- Holds an air cylinder at a distance from a valve's bonnet, round the housing of its stem.
- Datum: the outer face of a 2.5 mm base plate, which has a 31.7 mm hole for this piece. Nothing may stand out below the plate.
- Far end: a flange with a recess 33.1 mm across, whose floor is 45 mm from the datum.
- The stem's housing inside is 28 mm across.
- Outside, screw heads of 10 mm stand on the base plate. The nearest are centred 22 mm from the pipe's axis.
- The cylinder pulls with up to 1,580 N along the axis.
- Both ends are welded. Room air, with baking at 150 °C.
- 400 a year, from a stock section if possible.

A stock 33.7 × 2 mm tube in 304 nearly fits as it comes. Its 29.7 mm bore clears the 28 mm housing by 0.85 mm all round. Outside, though, it would leave only 0.15 mm to the nearest screw heads, so I skim it to 33 mm and get 0.5 mm.

The lower end is turned down to 31.5 mm for a length of 1.5 mm. This spigot centres the pipe in the base plate, and its shoulder sets the height. Because it stops 1 mm short of the plate's underside, the weld can be laid inside the hole without standing out below.

The spigot is the weakest section: 1,580 N over 86 mm² is 18 MPa. The upper end is cut square at 45 mm and enters the flange's recess as it is.

The part in FreeCAD (millimetres):

```python
"""Stand pipe."""

import FreeCAD as App
import Part
from FreeCAD import Vector

PLATE = 11.3
BASE_T, PIPE_D, PIPE_BORE = 2.5, 33, 29.7                 # skimmed from 33.7 to clear the screws' heads
FOOT_X = -60.5
FOOT_T = 3.2
PIPE_SOCKET, PIPE_SPIGOT = 1.5, 31.5
BASE_X = -PLATE - BASE_T
PIPE_L = BASE_X - FOOT_X - FOOT_T + PIPE_SOCKET


def disc(d, z0, z1):
    """A round boss, or a bore, from z0 to z1."""
    return Part.makeCylinder(d / 2, z1 - z0, Vector(0, 0, z0))


pipe = disc(PIPE_D, 0, PIPE_L)
pipe = pipe.fuse(disc(PIPE_SPIGOT, -PIPE_SOCKET, 0))
pipe = pipe.cut(disc(PIPE_BORE, -PIPE_SOCKET - 1, PIPE_L + 1))

result = pipe.removeSplitter()
Part.show(result)
```
